This upright plate inside a rover's hull carries the inner bearings of two axles and the gearmotor that drives them; four are made a year. From the point midway between the axles, at their height, its inner face takes bearing housings at ±262.5 mm (62 mm pilots 4 long, four M6 on 76), a gearhead 50 forward (60 mm pilot, four M6 on 70), a foot angle (4 mm rivets 85 down at 0, ±200, ±300), crossmembers (M5, 68 up at ±50, ±80), a chain guard (M4, 68 up at ±285) and a converter (M4, 35 up, 123 and 207 rearward). Its outer face meets four stays (10 mm spigots 4 long at ±330, 58 down and 62 up) and two M8 tensioners, which travel from 59 to 27 down at 156 forward and from 41 to 9 down at 106 rearward; each bearing brings 1.9 kN in the plate's plane, the gearhead 49 N m, and floor and deck lie 99 below and 104 above. These are the left plate's places; the right one is the same plate turned half round, so there forward and rearward change places.

The bearing loads and the gearhead's torque lie in the plate's plane, so a flat 6 mm plate of 6061-T6 suits. It is deeper than the 4 mm pilots and spigots, and 1.9 kN on the 3 mm of a 62 mm pilot that bears, between its chamfers, is only about 10 MPa.

The outline is laser-cut. The bearing, gearhead and stay bores are then finished on a router in one set-up, because their spacing decides how axles and chains line up. The three pilot bores have a 0.5 mm lead-in.

The plate is 690 x 179 mm. It stands on the floor and ends 80 mm above the axles, 12 mm over the upper screws. Two upright slots, 9 mm wide, give the tensioners their 32 mm of travel. Crossmember, guard and converter screw into tapped holes, so no nuts sit beside the chains.

Three windows with 12 mm corners take about 0.35 kg out of 2.0 kg, and leave at least 13 mm of metal beside the tensioner slots.

CAD program (CadQuery, mm):

```python
"""Inner rail, drawn flat. The origin lies midway between the axles, at their height, on the inner face; x runs rearward on the left side, y up, and z out toward the wheels."""

import math
import cadquery as cq

HULL_Z = 100
SHEET = 3
RAIL_T = 6
ANGLE_T = 3
RIVET_HOLE = 4.2
UPRIGHT_GAUGE = 14
FLOOR_Z = HULL_Z + ANGLE_T + SHEET
CLEAR = {3: 3.4, 4: 4.5, 5: 5.5, 6: 6.6, 8: 9, 10: 11}
TYRE_D = 410
WHEELBASE = 525
AXLE_Z = TYRE_D / 2
AXLE_Y = WHEELBASE / 2
RAIL_L = 690
RAIL_TOP = 285
HOUSING_PILOT = 62
HOUSING_CIRCLE = 76
PILOT_LEAD = 0.5
STAY_SPOTS = [(y, z) for y in (-330, 330) for z in (-58, 62)]
DOWEL_D = 10
CHAIN_PITCH = 12.7
LINK_H = 11.8
LINK_SAG = 0.25  # a straight link lies inside the curve round the tensioner
PINION_TEETH = 14
WHEEL_TEETH = 30
MOTOR_Y = -50
MOTOR_PILOT = 60
MOTOR_CIRCLE = 70
SHORT_SPAN, SHORT_LINKS, LONG_SPAN, LONG_LINKS = AXLE_Y + MOTOR_Y, 56, AXLE_Y - MOTOR_Y, 72
SLEEVE_D = 36
TENSIONER_TRAVEL, TENSIONER_SLACK = 32, 4  # the slot takes up 1.5% of chain wear and more
RAIL_ANGLE_RIVETS = (-300, -200, 0, 200, 300)
RAIL_WINDOWS = [(-153, 28, 100, 74), (41, -9, 86, 110), (166, -30, 76, 68)]  # each middle's x and y from the origin, length, height
CROSS_Y = 65
CROSS_SCREW_Z = 273
GUARD_TAB_Y = 285
GUARD_SCREW_Z = 273
CONVERTER_SPOT = (165, 35)
CONVERTER_EARS = 42


def polar(radius, degrees):
    return (radius * math.cos(math.radians(degrees)), radius * math.sin(math.radians(degrees)))


def ring(diameter, count, start=0):
    return [polar(diameter / 2, start + 360 * k / count) for k in range(count)]


def shifted(spots, x, y):
    return [(u + x, v + y) for u, v in spots]


def plate(length, width, thickness, corner=3, centre=(0, 0)):
    return (
        cq.Workplane("XY")
        .box(length, width, thickness, centered=(True, True, False))
        .edges("|Z")
        .fillet(corner)
        .translate((*centre, 0))
    )


def pitch_radius(teeth):
    return CHAIN_PITCH / 2 / math.sin(math.pi / teeth)


def chain_runs(span, lift):
    """Links in each arc and straight of a chain. The pinion is at the origin, the wheel at x = span, the tensioner halfway at y = lift."""
    wheels = [(0j, pitch_radius(PINION_TEETH)), (span + 0j, pitch_radius(WHEEL_TEETH)), (complex(span / 2, lift), -(SLEEVE_D + LINK_H) / 2 - LINK_SAG)]
    normals = []
    for (a, ra), (b, rb) in zip(wheels, wheels[1:] + wheels[:1]):
        normals.append(math.atan2((b - a).imag, (b - a).real) + math.acos((ra - rb) / abs(b - a)))

    def on(k, angle):
        return wheels[k % 3][0] + complex(*polar(wheels[k % 3][1], math.degrees(angle)))

    def line(k):
        return abs(on(k + 1, normals[k]) - on(k, normals[k])) / CHAIN_PITCH

    leave, wrap, bend, enter = ((a - b) % math.tau for a, b in ((math.pi, normals[0]), (normals[0], normals[1]), (normals[2], normals[1]), (normals[2], math.pi)))
    return [
        leave * PINION_TEETH / math.tau, line(0),
        wrap * WHEEL_TEETH / math.tau, line(1),
        -bend * wheels[2][1] / CHAIN_PITCH, line(2),
        enter * PINION_TEETH / math.tau]


def tensioner_lift(span, links):
    """The height at which the tensioner takes up all the slack."""
    low, high = -66, -20
    for _ in range(40):
        middle = (low + high) / 2
        low, high = (middle, high) if sum(chain_runs(span, middle)) < links else (low, middle)
    return low


TENSIONERS = [(MOTOR_Y - SHORT_SPAN / 2, tensioner_lift(SHORT_SPAN, SHORT_LINKS)), (MOTOR_Y + LONG_SPAN / 2, tensioner_lift(LONG_SPAN, LONG_LINKS))]
AXLE_SPOTS = [(-AXLE_Y, 0), (AXLE_Y, 0)]
HOUSING_SCREWS = [spot for y, z in AXLE_SPOTS for spot in shifted(ring(HOUSING_CIRCLE, 4, 45), y, z)]
MOTOR_SCREWS = shifted(ring(MOTOR_CIRCLE, 4, 45), MOTOR_Y, 0)
RAIL_RIVET_SPOTS = [(y, FLOOR_Z + UPRIGHT_GAUGE - AXLE_Z) for y in RAIL_ANGLE_RIVETS]
CROSS_TAB_SCREWS = (-15, 15)
RAIL_CROSS_SPOTS = [(s * CROSS_Y + y, CROSS_SCREW_Z - AXLE_Z) for s in (-1, 1) for y in CROSS_TAB_SCREWS]
RAIL_GUARD_SPOTS = [(s * GUARD_TAB_Y, GUARD_SCREW_Z - AXLE_Z) for s in (-1, 1)]
RAIL_CONVERTER_SPOTS = shifted([(-CONVERTER_EARS, 0), (CONVERTER_EARS, 0)], *CONVERTER_SPOT)

rail = plate(RAIL_L, RAIL_TOP - FLOOR_Z, RAIL_T, centre=(0, (RAIL_TOP + FLOOR_Z) / 2 - AXLE_Z))
for y, z, length, height in RAIL_WINDOWS:
    rail = rail.cut(plate(length, height, RAIL_T, 12, (y, z)))

rail = (
    rail.faces("<Z").workplane(origin=(0, 0, 0))
    .pushPoints(AXLE_SPOTS).cskHole(HOUSING_PILOT, HOUSING_PILOT + 2 * PILOT_LEAD, 90)
    .pushPoints([(MOTOR_Y, 0)]).cskHole(MOTOR_PILOT, MOTOR_PILOT + 2 * PILOT_LEAD, 90)
)

rail = (
    rail.faces(">Z").workplane(origin=(0, 0, 0))
    .pushPoints([(y, round(z) + TENSIONER_TRAVEL / 2 - TENSIONER_SLACK) for y, z in TENSIONERS])
    .slot2D(TENSIONER_TRAVEL + CLEAR[8], CLEAR[8], 90).cutThruAll()
    .pushPoints(STAY_SPOTS).hole(DOWEL_D)
    .pushPoints(HOUSING_SCREWS + MOTOR_SCREWS).hole(CLEAR[6])
    .pushPoints(RAIL_RIVET_SPOTS).hole(RIVET_HOLE)
    .pushPoints(RAIL_CROSS_SPOTS).hole(5)
    .pushPoints(RAIL_GUARD_SPOTS + RAIL_CONVERTER_SPOTS).hole(4)
)

result = rail
```
